Design the right-hand side cover of a four-wheeled indoor robot; 400 are needed a year. It hides the chassis wall and leaves both wheels free. Coordinates in mm from the floor under the robot's centre: x left, y rearward, z up.

- Wheels: 100 across, x from -110 to -160, axles at y = ±85, z = 50. Keep at least 5 clear.
- Chassis wall: outer face at x = -100.5. At floor level it has openings from y = -21 to 21 and from y = 137.5 rearward, up to z = 38.5.
- Chassis floor: top face at z = 34.9, with 3.4 holes for M3 screws from below at (-91, ±12) and (-90, 147).
- Upper supports: a tab with its top at z = 128.5 and an M4 nut at (-90, -50); another at z = 125.5 with an M3 nut at (-90, 130).
- Above: the payload deck's underside at z = 130; from y = 23 rearward, light guides with their underside at z = 127.
- In front: the hood, which covers the panel's top front edge. Its underside passes through (0, -163.5, 83.1), rises rearward at 35.5° and falls 1 in 8 toward the side.
- The deck presses on the M4 support with 34 N.

The cover needs fixings at floor and deck level and two wheel openings, all in one piece. I fold it from 1.52 mm 5052 aluminium, laser-cut, with eight bends and a white powder coat.

The outer skin has three facets, widest at x = -135, z = 83. The creases stiffen the thin sheet. The wheel openings are cut with straight edges and stay more than 5 mm from the tyres.

Two tongues at the bottom pass through the wall's openings and lie on the chassis floor. They carry pressed-in M3 nuts, so the screws go in from below and none shows on the side.

At the top, a flange 1.52 mm thick fills the gap between the M4 support and the deck, and the deck's own screw clamps it. A separate tab takes the M3 screw further back. Its hole is 4.5 mm, which lets the panel shift to take up folding errors. At the full shift of 0.75 mm an M3 button head, 5.7 mm across, no longer covers the hole: it reaches 2.85 mm from the screw's axis, and the hole's far edge is at 3.0 mm. So I put a 7 mm washer, 0.5 mm thick, under the head. Together they stand 2.15 mm high beside the light guides, in the 3 mm between the tab and the deck.

The part in CadQuery (millimetres):

```python
"""Right panel."""

import math
import cadquery as cq

SKIN_T = 1.52
TUB_T = 1.9
GUIDE_T = 3
SEAM = 0.4
CLEAR_M4 = 4.5
CLINCH_M3 = 4.2
WALL_X = 100.5
FLOOR_Z = 33
DECK_Z = 130
TAB_X = 81
POST_X, POST_Y, POST_W, PANEL_SCREW_Y = 90, -50, 18, 130
POST_R = 8
TONGUE_W, TONGUE_END, REAR_TONGUE, TONGUE_SCREWS = 40, 84, (141, 153.5), [(91, -12), (91, 12), (90, 147)]
FLOOR_TOP = FLOOR_Z + TUB_T
HOOD_TIP, HOOD_SLOPE, HOOD_FALL = (0, -163.5, 85), 35.5, 1 / 8
SIDE_X, CREASE_Z, SKIRT_Z, FLANK_LEAN, WAIST_LEAN, SKIRT_LEAN = 135, 83, 54, 23, 7, 37
ARCH_FRONT, ARCH_REAR = (-65.5, 105), [(64, 107), (102, 107)]
LEG_MID, LEG_FRONT, LEG_BACK = (33.5, 27.7, 24.5), (137, 142, 145.5), (167.5, 164.5, 156.5)  # y at crease, skirt and foot
SIDE_TIP_Z, SIDE_TOP_FRONT, SIDE_TOP_REAR, SIDE_TAB, SLIT_W, SLIT_Z = 108.5, -76, 164, (118.5, 143.8), 1.5, 122
GUIDE_Z = DECK_Z - GUIDE_T
GUIDE_FRONT_Y = 23


def sin(angle):
    return math.sin(math.radians(angle))


def cos(angle):
    return math.cos(math.radians(angle))


def tan(angle):
    return math.tan(math.radians(angle))


def flank_x(z):
    """Distance of the flank's outside from the robot's middle."""
    return SIDE_X - (z - CREASE_Z) * tan(FLANK_LEAN)


def under_hood(z):
    """The y at which the flank meets the underside of the hood, less the seam."""
    gap = (SKIN_T + SEAM) * math.hypot(HOOD_FALL, tan(HOOD_SLOPE), 1)
    return HOOD_TIP[1] + (HOOD_FALL * flank_x(z) + z - HOOD_TIP[2] + gap) / tan(HOOD_SLOPE)


def setback(turn):
    """From the sharp corner of a bend to the start of its flat."""
    return 2 * SKIN_T * tan(turn / 2)


def outline(corners):
    """A flat between its bends. corners: (x, y, radius)."""
    points = [(x, y) for x, y, _ in corners]
    flat = cq.Sketch().polygon(points + points[:1])
    for x, y, radius in corners:
        if radius:
            flat = flat.reset().vertices(cq.selectors.NearestToPointSelector((x, y, 0))).fillet(radius)
    return flat.reset()


def leaning(x, z, lean):
    """A workplane on the outside of the sheet: x runs to the rear, y up the sheet, and the metal lies on the +z side."""
    return cq.Workplane(cq.Plane((-x, 0, z), (0, 1, 0), (cos(lean), 0, sin(lean))))


def fold(x, z, upper, lower, front, back):
    """The bend from one lean to the next, around the sharp corner at x and z."""
    turn = lower - upper
    return (
        cq.Workplane(cq.Plane((-x, 0, z), (0, 1, 0), (sin(upper), 0, -cos(upper))))
        .workplane(offset=-setback(turn))
        .moveTo(front, 0)
        .rect(back - front, SKIN_T, centered=False)
        .revolve(turn, (0, 2 * SKIN_T, 0), (-1, 2 * SKIN_T, 0))
    )


CREASE_BACK = setback(FLANK_LEAN + WAIST_LEAN)
SKIRT_BACK = setback(SKIRT_LEAN - WAIST_LEAN)
FOOT_BACK = setback(90 - SKIRT_LEAN)
TOP_BACK = setback(90 - FLANK_LEAN)
SKIRT_X = SIDE_X - (CREASE_Z - SKIRT_Z) * tan(WAIST_LEAN)
FOOT_X = SKIRT_X - (SKIRT_Z - FLOOR_TOP) * tan(SKIRT_LEAN)

edge_z, (tab_a, tab_b) = GUIDE_Z - 0.1, SIDE_TAB
top_rear = GUIDE_FRONT_Y - SEAM
neck, half = WALL_X + 1.5, POST_W / 2


def flank(y, z, radius=0, shift=0):
    return y, (z - CREASE_Z) / cos(FLANK_LEAN) + shift, radius


# Flank
side = outline([
    flank(under_hood(SIDE_TIP_Z), SIDE_TIP_Z, 1),
    flank(*ARCH_FRONT, 2),
    flank(-LEG_MID[0], CREASE_Z, shift=CREASE_BACK),
    flank(LEG_MID[0], CREASE_Z, shift=CREASE_BACK),
    *(flank(*at, 2) for at in ARCH_REAR),
    flank(LEG_FRONT[0], CREASE_Z, shift=CREASE_BACK),
    flank(LEG_BACK[0], CREASE_Z, shift=CREASE_BACK),
    flank(SIDE_TOP_REAR, edge_z, 1),
    flank(tab_b + SLIT_W, edge_z),
    flank(tab_b + SLIT_W, SLIT_Z),
    flank(tab_b, SLIT_Z),
    flank(tab_b, GUIDE_Z, shift=-TOP_BACK),
    flank(tab_a, GUIDE_Z, shift=-TOP_BACK),
    flank(tab_a, SLIT_Z),
    flank(tab_a - SLIT_W, SLIT_Z),
    flank(tab_a - SLIT_W, edge_z),
    flank(top_rear, edge_z),
    flank(top_rear, DECK_Z, shift=-TOP_BACK),
    flank(SIDE_TOP_FRONT, DECK_Z, shift=-TOP_BACK),
    flank(under_hood(DECK_Z - 2.5), DECK_Z - 2.5),
])
panel = leaning(SIDE_X, CREASE_Z, -FLANK_LEAN).placeSketch(side).extrude(SKIN_T)

# Legs, each with a tongue on the floor
waist_end = -(CREASE_Z - SKIRT_Z) / cos(WAIST_LEAN) + SKIRT_BACK
skirt_end = -(SKIRT_Z - FLOOR_TOP) / cos(SKIRT_LEAN) + FOOT_BACK
for fronts, backs, (front, back) in (
    ([-y for y in LEG_MID], LEG_MID, (-TONGUE_W / 2, TONGUE_W / 2)),
    (LEG_FRONT, LEG_BACK, REAR_TONGUE),
):
    waist = (
        leaning(SIDE_X, CREASE_Z, WAIST_LEAN)
        .polyline([(fronts[0], -CREASE_BACK), (backs[0], -CREASE_BACK), (backs[1], waist_end), (fronts[1], waist_end)])
        .close()
        .extrude(SKIN_T)
    )
    skirt = (
        leaning(SKIRT_X, SKIRT_Z, SKIRT_LEAN)
        .polyline([(fronts[1], -SKIRT_BACK), (backs[1], -SKIRT_BACK), (backs[2], skirt_end), (fronts[2], skirt_end)])
        .close()
        .extrude(SKIN_T)
    )
    tongue = outline([
        (FOOT_BACK - FOOT_X, fronts[2], 0),
        (FOOT_BACK - FOOT_X, backs[2], 0),
        (-neck, back, 0),
        (-TONGUE_END, back, 3),
        (-TONGUE_END, front, 3),
        (-neck, front, 0),
    ])
    tongue = tongue.push([(-x, y) for x, y in TONGUE_SCREWS if front < y < back]).circle(CLINCH_M3 / 2, mode="s")
    panel = (
        panel
        .union(fold(SIDE_X, CREASE_Z, -FLANK_LEAN, WAIST_LEAN, fronts[0], backs[0]))
        .union(waist)
        .union(fold(SKIRT_X, SKIRT_Z, WAIST_LEAN, SKIRT_LEAN, fronts[1], backs[1]))
        .union(skirt)
        .union(fold(FOOT_X, FLOOR_TOP, SKIRT_LEAN, 90, fronts[2], backs[2]))
        .union(cq.Workplane("XY", origin=(0, 0, FLOOR_TOP)).placeSketch(tongue).extrude(SKIN_T))
    )

# Flange under the deck and tab under the guide
flange_x, tab_x = TOP_BACK - flank_x(DECK_Z), TOP_BACK - flank_x(GUIDE_Z)
flange = outline([
    (flange_x, SIDE_TOP_FRONT, 0),
    (flange_x, top_rear, 0),
    (-neck, top_rear, 2),
    (-neck, POST_Y + half, 1),
    (-TAB_X, POST_Y + half, POST_R),
    (-TAB_X, POST_Y - half, POST_R),
    (-neck, POST_Y - half, 1),
    (-neck, SIDE_TOP_FRONT, 2),
]).push([(-POST_X, POST_Y)]).circle(CLEAR_M4 / 2, mode="s")
tab = outline([
    (tab_x, tab_a, 0),
    (tab_x, tab_b, 0),
    (-neck - 3, tab_b, 0),
    (-neck, PANEL_SCREW_Y + half, 0),
    (-TAB_X, PANEL_SCREW_Y + half, POST_R),
    (-TAB_X, PANEL_SCREW_Y - half, POST_R),
    (-neck, PANEL_SCREW_Y - half, 0),
    (-neck - 3, tab_a, 0),
]).push([(-POST_X, PANEL_SCREW_Y)]).circle(CLEAR_M4 / 2, mode="s")  # wide for its M3 screw, which takes a 7 mm washer

for flat, z, front, back in ((flange, DECK_Z, SIDE_TOP_FRONT, top_rear), (tab, GUIDE_Z, tab_a, tab_b)):
    panel = (
        panel
        .union(fold(flank_x(z), z, -90, -FLANK_LEAN, front, back))
        .union(cq.Workplane("XY", origin=(0, 0, z)).placeSketch(flat).extrude(-SKIN_T))
    )

result = panel
```
